- Links shoulder and elbow of a painting robot, and carries both joints' motors. The shoulder lifts it, so weight counts.
- Datum: shoulder axis and mid-plane. The elbow axis is parallel, 310 mm above.
- It straddles two barrels 96 mm wide: 142 mm across at the shoulder, 116 at the elbow.
- Near side: reducers seat 57.5 mm off the mid-plane. Shoulder: 90 mm body, twelve M4 on 102. Elbow: 74 mm body, twelve M3 on 84.
- Far side, same distance: hollow journals, 80 mm pilot, four M4 on 91.
- Motors: 60 mm square, 146 and 120 mm long, parallel to the axes; belt centres 145.5 mm from the shoulder and 177 mm from the elbow.
- A 14 mm pin on the shoulder barrel, 76 mm from the axis and 67° below forward, ends 69 mm off the mid-plane on the far side. It must stop the arm at 122° forward and 96° back, with 15 kN.
- Also on the far side, a lug on the turret must meet a pad on the arm at 128° forward, once the pin has bent. A lug on the elbow housing, 15 mm wide and 82 mm from the elbow axis, must meet stops on the arm at 81° down and 96° up.
- At each joint's zero a 5 mm gauge pin goes through the arm into its neighbour: 22 mm behind and 91 mm below the shoulder axis, and 9 mm behind and 82 mm above the elbow axis.
- Peak torque: 178 N m shoulder, 96 N m elbow.
- The inside is purged and must seal.
- 400 a year.

Straddling both barrels gives two cheeks, and two motors parallel to the axes need a housing between them. One hollow bridge does both jobs: it joins the cheeks as a closed box and encloses the motors in the purged room.

I sand cast it in A356 with 4 mm walls, using one core between the cheeks and one in the bridge, and mill it from both sides. A die would not pay at 400 a year.

The motors lie side by side, 63 mm apart front to back, which leaves 3 mm between their 60 mm bodies. The longer one starts at a pad 78 mm off the mid-plane and ends 68 mm off on the other side.

Rings at both joints are milled to 99 mm apart, 1.5 mm clear of each barrel face. Each cheek is an open tray with a rim 94 mm off the mid-plane and twelve M4 threads for a cover, so belts and wiring are reached from the side. Two lugs on the far shoulder ring reach out to 83 mm radius and meet the pin.

CAD program (build123d, mm):

```python
"""Lower arm."""

import math
from collections import namedtuple
from functools import cache
from build123d import *

LOWER_ARM = 310
TRAVEL = {"turret": (-170, 170), "shoulder": (-95, 120), "elbow": (-80, 95), "roll": (-190, 190), "bend": (-135, 135), "flange": (-360, 360)}
WALL = 4
DRAFT = 1.5
LEAD_IN_RUN = 3  # an O-ring's lead-in is so many times as long as it is deep: 18 degrees, to ISO 3601-2
PITCH = {3: 0.5, 4: 0.7, 5: 0.8, 6: 1, 8: 1.25}
X = Vector(1, 0, 0)
Y = Vector(0, 1, 0)
Reducer = namedtuple("Reducer", "od flange pcd n m body front length out_d out_pcd out_n out_m bore in_d in_pcd end stub", defaults=(0,))
SIZE_25 = Reducer(115, 9, 102, 12, 4, 90, 12, 48.5, 76, 57, 12, 4, 29, 42, 35.5, 54.5)
SIZE_20 = Reducer(95, 8, 84, 12, 3, 74, 12, 44.5, 62, 46, 8, 4, 21, 34, 27.5, 50.5)
PILOT = 2.5  # an output flange enters its link so far
BELT_PITCH = 3
Belt = namedtuple("Belt", "driven driver length width")
BELTS = {1: Belt(52, 52, 300, 9), 2: Belt(52, 44, 435, 9), 3: Belt(44, 44, 486, 9), 4: Belt(42, 28, 195, 6), 5: Belt(28, 28, 384, 6), 6: Belt(28, 28, 501, 6)}


def pitch_r(teeth):
    return teeth * BELT_PITCH / (2 * math.pi)


def centres(belt):
    """The distance between the pulleys at which the belt is taut."""
    r1, r2 = pitch_r(belt.driven), pitch_r(belt.driver)
    free = belt.length - math.pi * (r1 + r2)
    return (free + math.sqrt(free**2 - 8 * (r1 - r2) ** 2)) / 4


JOURNAL_PILOT = 80
JOURNAL_FLANGE = 100
JOURNAL_PCD = 91
BRACKET_HOLES = 14
HOME_KEY = 5
CRASH_PIN = 14
STOP_PIN = 10
STOP_SLEEVE = 18
OVERRUN = 1
PIN_GRIP = 0.03  # a pressed pin's hole is reamed so much under size
PAD_D = 20
STOP_M = 8
DRUM_HALF = 48
OUTPUT_Y = DRUM_HALF - PILOT
ELBOW_LUG = 15
SHOULDER_PIN_R = 76
ARM_R_LOW, ARM_R_TOP, ARM_R_BACK, ARM_R_FRONT = 73, 69, 280, 181
CHEEK_Y = 70
ARM_SEAM = 94
ARM_SCREW_INSET = 7
ARM_SCREWS = {"top": (43, 124), "front": (142, 171, 200), "low": (10, -80), "back": (147, 164, 183, 203, 222)}  # degrees on each arc
RING_LOW, RING_TOP, RING_WALL = 64, 57, 5
RING_FACE, RING_SEAT = DRUM_HALF + 1.5, OUTPUT_Y + SIZE_25.front
BRIDGE = [(24, 93, 20), (-122, 118, 14), (-133, 158, 100), (-124, 212, 16), (-60, 212, 60), (13, 187, 18), (11, 140, 80)]
BRIDGE_COVE, BRIDGE_FLARE = 16, (3, 10)  # it blends into each cheek: over this length; all round, and upward
ARM_STOPS = [(52, 78), (82, 315)]
RING_LUG_R, RING_LUG_H, RING_LUG_ARC = 83, 7, (16, 34)
STOP_BOSS_Y, HOME_EAR_T, ARM_PURGE = 92, 8, (-53, 197)
MOTOR_PAD_Y, MOTOR_2_X, MOTOR_3_X = 78, -27, -90
MOTOR_2 = (MOTOR_2_X, math.sqrt(centres(BELTS[2]) ** 2 - MOTOR_2_X**2))
MOTOR_3 = (MOTOR_3_X, LOWER_ARM - math.sqrt(centres(BELTS[3]) ** 2 - MOTOR_3_X**2))
ARM_PLATE_SLOTS = [(u, v) for u in (-40, 40) for v in (-18, 18)]


def polar(r, angle, centre=(0, 0)):
    return centre[0] + r * math.cos(math.radians(angle)), centre[1] + r * math.sin(math.radians(angle))


def bolt_circle(pcd, n, start=0):
    return [polar(pcd / 2, start + 360 * k / n) for k in range(n)]


def shifted(points, by):
    return [(u + by[0], v + by[1]) for u, v in points]


def bearing_of(point):
    return math.degrees(math.atan2(point[1], point[0]))


def side(y):
    """The plane at y, with x and z as its coordinates."""
    return Plane.XZ.offset(-y)


def facing(y, at=(0, 0)):
    """The plane at y that looks away from the middle of its link."""
    return Plane((at[0], y, at[1]), X, Y if y > 0 else -Y)


def turned(profile, plane=Plane.XY):
    """A solid of revolution about the plane's normal from (radius, height) corners; a third number rounds that corner."""
    with BuildPart() as solid:
        with BuildSketch(Plane(plane.origin, plane.x_dir, -plane.y_dir)):
            add(rounded_polygon(profile))
        revolve(axis=Axis(plane.origin, plane.z_dir))
    return solid.part


def rounded_polygon(corners):
    area = sum(a[0] * b[1] - a[1] * b[0] for a, b in zip(corners, corners[1:] + corners[:1]))
    with BuildSketch() as outline:
        Polygon(*[c[:2] for c in corners[:: 1 if area > 0 else -1]], align=None)
        for u, v, radius in (c for c in corners if len(c) == 3):
            fillet(outline.vertices().sort_by_distance((u, v, 0))[0], radius)
    return outline.sketch


def rounded_box(width, height, radius, at=(0, 0)):
    with BuildSketch() as outline:
        with Locations(at):
            RectangleRounded(width, height, radius)
    return outline.sketch


def slot(length, width, at=(0, 0), angle=0):
    with BuildSketch() as outline:
        with Locations(at):
            SlotOverall(length, width, rotation=angle)
    return outline.sketch


def stud(at, way, d, length, draft=DRAFT):
    """A round boss that starts at a point with diameter d and narrows by its draft."""
    tip = d / 2 - length * math.tan(math.radians(draft))
    return turned([(0, 0), (d / 2, 0), (tip, length), (0, length)], Plane(at, z_dir=way))


class Holes(namedtuple("Holes", "name kind at out d depth thread pitch")):
    """Like holes with their mouths at the points "at", open toward "out". kind: drill, tap, ream, mill, back (a wall's far side), seat (H7), bore (H7 with a lead-in) or cone (an O-ring's lead-in, down to d)."""

    def solids(self):
        r, depth = self.d / 2, self.depth
        if self.kind == "tap":
            core = (self.d - self.pitch) / 2
            wall = [(r, 0), (r, -self.thread)] + ([(core, -self.thread), (core, -depth), (0, -depth - 0.36 * core)] if depth > self.thread else [(0, -depth)])
        elif self.kind == "bore":
            wall = [(r + 0.4, 0), (r, -0.4), (r, -depth), (0, -depth)]
        elif self.kind == "cone":
            wall = [(r + depth / LEAD_IN_RUN, 0), (r, -depth), (0, -depth)]
        else:
            wall = [(r, 0), (r, -depth), (0, -depth)]
        cutter = turned([(0, 0)] + wall)
        return [Plane(p, z_dir=self.out) * cutter for p in self.at]


class Pocket(namedtuple("Pocket", "name plane width height radius depth")):
    """A milled recess with its mouth on a plane."""

    kind = "pocket"

    @property
    def out(self):
        return self.plane.z_dir

    def solids(self):
        return [Solid.extrude(self.plane * rounded_box(self.width, self.height, self.radius).face(), -self.depth * self.out)]


def holes(name, kind, plane, points, out, d, depth, thread=None, pitch=None):
    return Holes(name, kind, [plane.from_local_coords(p) for p in points], out, d, depth, thread or depth, pitch or PITCH.get(d))


def cutters(table):
    return [solid for row in table for solid in row.solids()]


SLOPE = math.tan(math.radians(DRAFT))


def stop_mate(at, angle, pad, lug):
    """Where the lug stands that a pad meets just past that angle of its joint, or the pad that a lug meets."""
    r = math.hypot(*at)
    apart = 2 * math.degrees(math.asin((pad + lug - 1) / 4 / r))  # draft takes 1 off the lug
    return polar(r, bearing_of(at) + angle + math.copysign(OVERRUN + apart, angle))


SHOULDER_LUG_REAR = (-22, -91)
ELBOW_LUG_AT = stop_mate(*shifted(ARM_STOPS[1:], (0, -LOWER_ARM)), -TRAVEL["elbow"][0], PAD_D, ELBOW_LUG)
(BACK_STOP,) = shifted([stop_mate(ELBOW_LUG_AT, TRAVEL["elbow"][1], STOP_SLEEVE, ELBOW_LUG)], (0, LOWER_ARM))
PIN_HALF_ANGLE, FRONT_LUG_ANGLE = math.degrees(math.asin(CRASH_PIN / 2 / SHOULDER_PIN_R)), 60
SHOULDER_PIN_ANGLE = FRONT_LUG_ANGLE - TRAVEL["shoulder"][1] - 2 * OVERRUN - PIN_HALF_ANGLE
BACK_LUG_ANGLE = SHOULDER_PIN_ANGLE + TRAVEL["shoulder"][0] - OVERRUN - PIN_HALF_ANGLE
HOME_EARS = [SHOULDER_LUG_REAR, *shifted([ELBOW_LUG_AT], (0, LOWER_ARM))]


def arm_arcs():
    """Centre and radius of the four tangent arcs of the lower arm's outline; the hollow front has a negative radius."""
    arcs = {"low": ((0, 0), ARM_R_LOW), "top": ((0, LOWER_ARM), ARM_R_TOP)}
    for name, r in (("back", ARM_R_BACK), ("front", -ARM_R_FRONT)):
        a, b = abs(r - ARM_R_LOW), abs(r - ARM_R_TOP)
        z = (a * a - b * b + LOWER_ARM**2) / (2 * LOWER_ARM)
        arcs[name] = ((math.sqrt(a * a - z * z), z), r)
    return arcs


def arm_point(arc, angle, inset):
    centre, r = arm_arcs()[arc]
    return polar(abs(r - inset), angle, centre)


def arm_outline(inset=0):
    def joint(end, flank):
        (x, z), r = arm_arcs()[flank]
        return arm_point(end, math.degrees(math.atan2(z - arm_arcs()[end][0][1], x)) + 180 * (r > 0), inset)

    with BuildSketch() as outline:
        with BuildLine():
            ThreePointArc(joint("low", "back"), arm_point("low", -60, inset), joint("low", "front"))
            ThreePointArc(joint("low", "front"), arm_point("front", 180, inset), joint("top", "front"))
            ThreePointArc(joint("top", "front"), arm_point("top", 60, inset), joint("top", "back"))
            ThreePointArc(joint("top", "back"), arm_point("back", 180, inset), joint("low", "back"))
        make_face()
    return outline.sketch


ARM_SCREW_AT = [arm_point(arc, angle, ARM_SCREW_INSET) for arc, angles in ARM_SCREWS.items() for angle in angles]


def bridge_outline(inset=0):
    with BuildSketch() as outline:
        add(rounded_polygon(BRIDGE))
        if inset:
            offset(amount=-inset)
    return outline.sketch


def bridge_cove():
    """The bridge's near end, which flares into the cheek along an ellipse."""
    sections = []
    for along, spread in ((math.sin(a), 1 - math.cos(a)) for a in map(math.radians, (0, 20, 40, 60, 80))):
        with BuildSketch(side(-CHEEK_Y + BRIDGE_COVE - along * (BRIDGE_COVE + 0.5))) as section:
            add(rounded_polygon([(x, z + spread * BRIDGE_FLARE[1] * (z > MOTOR_3[1]), r) for x, z, r in BRIDGE]))
            if spread:
                offset(amount=spread * BRIDGE_FLARE[0])
        sections.append(section.sketch.wire())
    return Solid.make_loft(sections)


def bridge_bosses():
    """Two threads of motor 2's plate and one of motor 3's lie at the bridge's lower wall, and end blind in these"""
    rear, front = [(v, u) for u, v in ARM_PLATE_SLOTS if u < 0]
    return [stud((x, -CHEEK_Y, z), Y, 11, 7) for x, z in shifted([rear, front], MOTOR_2) + shifted([rear], MOTOR_3)]


@cache
def lower_arm_skin(stock=0):
    rim = ARM_SEAM - CHEEK_Y
    with BuildPart() as arm:
        extrude(side(-CHEEK_Y) * arm_outline(-rim * SLOPE), amount=rim + stock, dir=-Y, taper=DRAFT)
        fillet(arm.faces().sort_by(Axis.Y)[-1].edges(), 2.5)
        for z, r in ((0, RING_LOW), (LOWER_ARM, RING_TOP)):
            add(stud((0, -CHEEK_Y, z), Y, 2 * r, CHEEK_Y - RING_FACE + stock))
        add(bridge_cove())
        mirror(about=Plane.XZ)
        extrude(side(0) * bridge_outline(), amount=CHEEK_Y - BRIDGE_COVE, both=True)
        add(bridge_bosses())
        for angle, way in ((FRONT_LUG_ANGLE, 1), (BACK_LUG_ANGLE, -1)):  # lugs for the crash pin
            top, tail = (angle + way * arc for arc in RING_LUG_ARC)
            corners = [polar(RING_LOW - 4, angle), (*polar(RING_LUG_R, angle), 1.5), (*polar(RING_LUG_R, top), 10), polar(RING_LOW - 4, tail)]
            extrude(side(CHEEK_Y + WALL) * rounded_polygon(corners), amount=WALL + RING_LUG_H, dir=-Y)
        for (x, z), angle in zip(ARM_STOPS, (32, 4)):  # lugs of the stop pads
            with BuildSketch(side(CHEEK_Y)):
                with Locations(polar(-5, angle, (x, z))):
                    RectangleRounded(30, 26, 8, rotation=angle)
            extrude(amount=16, dir=Y, taper=DRAFT)
        for at, angle in zip(HOME_EARS, map(bearing_of, (SHOULDER_LUG_REAR, ELBOW_LUG_AT))):  # ears for the home pin
            extrude(side(CHEEK_Y) * slot(38, 18, polar(-10, angle, at), angle), amount=HOME_EAR_T, dir=Y, taper=DRAFT)
    return arm.part


def tapped(name, plane, points, out, m, thread):
    """Blind threads, drilled three pitches deeper."""
    return holes(name, "tap", plane, points, out, m, thread + 3 * PITCH[m], thread)


def flange_screws(unit):
    return bolt_circle(unit.pcd, unit.n, 180 / unit.n)


def bracket_screws(at, angle):
    """The two screws of a harness bracket whose leg lies at that angle from them."""
    return [polar(BRACKET_HOLES / 2, angle + s, at) for s in (-90, 90)]


PRINT = 25  # cores reach so far out of their openings
ARM_BRACKETS, ARM_BRACKET_Y, ARM_EARTHS = [(-66, 80), (-74, 240)], 81, [(-90, 92), (-91, 226), (-107, 226)]
ARM_AXES = ((0, SIZE_25, RING_LOW), (LOWER_ARM, SIZE_20, RING_TOP))


def arm_joint_cuts(n, z, unit, ring):
    depth = RING_SEAT - RING_FACE
    return [
        *[holes(f"ring face {n}", "back", side(s * (RING_FACE - 3)), [(0, z)], -Y * s, 2 * ring + 2, 3) for s in (-1, 1)],
        holes(f"reducer face {n}", "mill", side(-RING_SEAT - 2), [(0, z)], -Y, unit.od + 2, 2),
        holes(f"reducer seat {n}", "bore", side(-RING_SEAT), [(0, z)], -Y, unit.body, depth + 2.5),
        holes(f"reducer screws {n}", "tap", side(-RING_SEAT), [(u, z + v) for u, v in flange_screws(unit)], -Y, unit.m, depth),
        holes(f"journal face {n}", "mill", side(RING_SEAT + 2), [(0, z)], Y, JOURNAL_FLANGE + 2, 2),
        holes(f"journal seat {n}", "bore", side(RING_SEAT), [(0, z)], Y, JOURNAL_PILOT, depth + 2.5),
        holes(f"journal screws {n}", "tap", side(RING_SEAT), [(u, z + v) for u, v in bolt_circle(JOURNAL_PCD, 4)], Y, 4, depth),
    ]


ARM_CUTS = [
    *[cut for n, axis in enumerate(ARM_AXES, 2) for cut in arm_joint_cuts(n, *axis)],
    *[tapped(f"cover {name}", side(s * ARM_SEAM), ARM_SCREW_AT, Y * s, 4, 10.5) for name, s in (("near", -1), ("far", 1))],
    *[Pocket("motor pad", facing(-MOTOR_PAD_Y - 2, (x, z + s * 41)), 60, 22, 5.5, 2) for x, z in (MOTOR_2, MOTOR_3) for s in (-1, 1)],
    *[holes(f"motor plate {n}", "tap", side(-MOTOR_PAD_Y), [(x + v, z + u) for u, v in ARM_PLATE_SLOTS], -Y, 5, 12, 9.6) for n, (x, z) in ((2, MOTOR_2), (3, MOTOR_3))],
    *[Pocket("bracket pad", facing(ARM_BRACKET_Y + 2, at), 20, 34, 5.5, 2) for at in ARM_BRACKETS],
    tapped("brackets", side(ARM_BRACKET_Y), [p for at in ARM_BRACKETS for p in bracket_screws(at, 0)], Y, 4, 6),
    holes("purge outlet", "tap", side(-CHEEK_Y - WALL), [ARM_PURGE], -Y, 5, WALL),
    holes("earth seats", "mill", side(ARM_BRACKET_Y + 2), ARM_EARTHS, Y, 13, 2),
    tapped("earth screws", side(ARM_BRACKET_Y), ARM_EARTHS, Y, 4, 6),
    holes("stop pin", "ream", side(STOP_BOSS_Y), [BACK_STOP], Y, STOP_PIN - PIN_GRIP, STOP_BOSS_Y - CHEEK_Y + 1),
    holes("home pins", "ream", side(CHEEK_Y + HOME_EAR_T), HOME_EARS, Y, HOME_KEY, HOME_EAR_T + 1),
    holes("stop screws", "tap", side(CHEEK_Y + 16), ARM_STOPS, Y, STOP_M, 16),
]


@cache
def lower_arm_cheeks(stock=0):
    """The arm with both cheeks hollowed from their open sides."""
    floor = CHEEK_Y + WALL
    with BuildPart() as tray:
        extrude(side(-floor) * arm_outline(WALL + 0.6), amount=30, dir=-Y, taper=-2)
        fillet(tray.faces().sort_by(Axis.Y)[-1].edges(), 3)
        for z, _, ring in ARM_AXES:
            add(stud((0, -RING_SEAT - 2, z), -Y, 2 * (ring - RING_WALL), 20, -2))
        add([stud((x, 1 - floor, z), -Y, 10.5, 32, 2) for x, z in ARM_SCREW_AT], mode=Mode.SUBTRACT)
    with BuildPart() as arm:
        add(lower_arm_skin(stock))
        add([tray.part, tray.part.mirror(Plane.XZ)], mode=Mode.SUBTRACT)
        for x, z in (MOTOR_2, MOTOR_3):
            for s in (-1, 1):
                extrude(facing(-floor, (x, z + s * 41)) * rounded_box(50, 15, 5), amount=MOTOR_PAD_Y + 2 - floor, taper=3)
        for at in ARM_BRACKETS:
            extrude(facing(floor, at) * rounded_box(13, 27, 5), amount=ARM_BRACKET_Y + 2 - floor, taper=3)
        add([stud((x, floor, z), Y, 11, ARM_BRACKET_Y + 2 - floor, 3) for x, z in ARM_EARTHS])
        add(stud((BACK_STOP[0], floor, BACK_STOP[1]), Y, 25, STOP_BOSS_Y - floor, 8))
    return arm.part


@cache
def lower_arm_room():
    with BuildPart() as room:
        extrude(side(-CHEEK_Y) * bridge_outline(WALL), amount=2 * CHEEK_Y, dir=Y)
        extrude(room.faces().sort_by(Axis.Y)[-1], amount=PRINT, taper=2)
        add(bridge_bosses(), mode=Mode.SUBTRACT)
        with BuildSketch(side(-CHEEK_Y)):  # the motors pass through here
            with Locations(MOTOR_2, MOTOR_3):
                RectangleRounded(65, 66, 3)
        extrude(amount=12, dir=-Y)
    return room.part


with BuildPart() as arm:
    add(lower_arm_cheeks())
    add(lower_arm_room(), mode=Mode.SUBTRACT)
    add(cutters(ARM_CUTS), mode=Mode.SUBTRACT)

result = arm.part
```
